A touch screen sits on the sloping console of an industrial vehicle. It needs a surround that hides its edge and takes the knocks of passing boxes and hands.

- Screen frame: 196 x 112 mm, corner radius 5 mm, standing 7 mm above the panel. All positions are from its centre.
- Panel: 2 mm thick, with 4.5 mm holes 106 mm to each side, 25 mm above and below. It can be reached from behind.
- No fastener may show in front.
- Neighbours: push buttons whose rims begin 134 mm to each side, and a socket whose frame begins 77 mm below.
- Fingers slide over it all day, so no sharp edges.
- 80 a year.

To shield the glass, the surround has to stand higher than the screen. At 12 mm it rises 5 mm above the screen's frame. It is milled from 6061-T6, because a ring of this depth with threads in it cannot be bent from sheet and the number is too small for a mould.

The opening is 197 x 113 mm, which leaves 0.5 mm round the screen. Outside it measures 226 x 132 mm, clear of buttons and socket. The side bars are 14.5 mm wide because the screws sit in them, and the upper and lower ones are 9.5 mm.

Four M4 threads enter from behind, 7 mm deep. With the drill's point they stop about 2 mm under the front, so nothing shows. A 4 mm bevel runs round the outer front edge and the corners are cut at 10 mm, so boxes and sleeves slide off. Tumbling takes the sharpness off the other edges.

The part in build123d (millimetres):

```python
"""Screen bezel."""

from math import radians, tan
from build123d import *

PITCH = {3: 0.5, 4: 0.7, 5: 0.8, 6: 1.0, 8: 1.25}
TAP_DRILL = {3: 2.5, 4: 3.3, 5: 4.2, 6: 5.0, 8: 6.8}
DRILL_POINT = 118
SCREEN = (196, 112)
BEZEL, BEZEL_CORNER, BEZEL_BEVEL = (226, 132, 12), 10, 4
BEZEL_SCREWS = [(x, v) for x in (-106, 106) for v in (-25, 25)]
WAYS = {"+z": Rot(0, 0, 0), "-z": Rot(180, 0, 0), "+x": Rot(0, 90, 0), "-x": Rot(0, -90, 0), "+y": Rot(-90, 0, 0), "-y": Rot(90, 0, 0)}
CUT = Mode.SUBTRACT


def at(x, y, z, way="+z"):
    """A place whose own z axis points that way."""
    return Pos(x, y, z) * WAYS[way]


def tops(z, spots, way="+z"):
    """Seats at (x, y) spots on a level face."""
    return [at(x, y, z, way) for x, y in spots]


def outline(points, plane=Plane.XY, radius=0):
    """A closed outline, its corners rounded if a radius is given."""
    with BuildSketch(plane) as sketch:
        Polygon(*points, align=None)
        if radius:
            fillet(sketch.vertices(), radius)
    return sketch.sketch


def blind_threads(seats, size, depth):
    """Tapped holes in the piece being built: the thread, and under it three pitches of tap drill with its point."""
    core, bottom = TAP_DRILL[size] / 2, -depth - 3 * PITCH[size]
    profile = [(0, 0), (size / 2, 0), (size / 2, -depth), (core, -depth), (core, bottom), (0, bottom - core / tan(radians(DRILL_POINT / 2)))]
    tool = Solid.revolve(outline(profile, Plane.XZ).face(), 360, Axis.Z)
    with Locations(*seats):
        add(tool, mode=CUT)


with BuildPart() as bezel:
    with BuildSketch() as ring:
        Rectangle(*BEZEL[:2])
        chamfer(ring.vertices(), BEZEL_CORNER)
        RectangleRounded(SCREEN[0] + 1, SCREEN[1] + 1, 5, mode=CUT)
    extrude(amount=BEZEL[2])
    chamfer(bezel.faces().sort_by(Axis.Z)[-1].outer_wire().edges(), BEZEL_BEVEL)
    blind_threads(tops(0, BEZEL_SCREWS, "-z"), 4, 7)

result = bezel.part
```
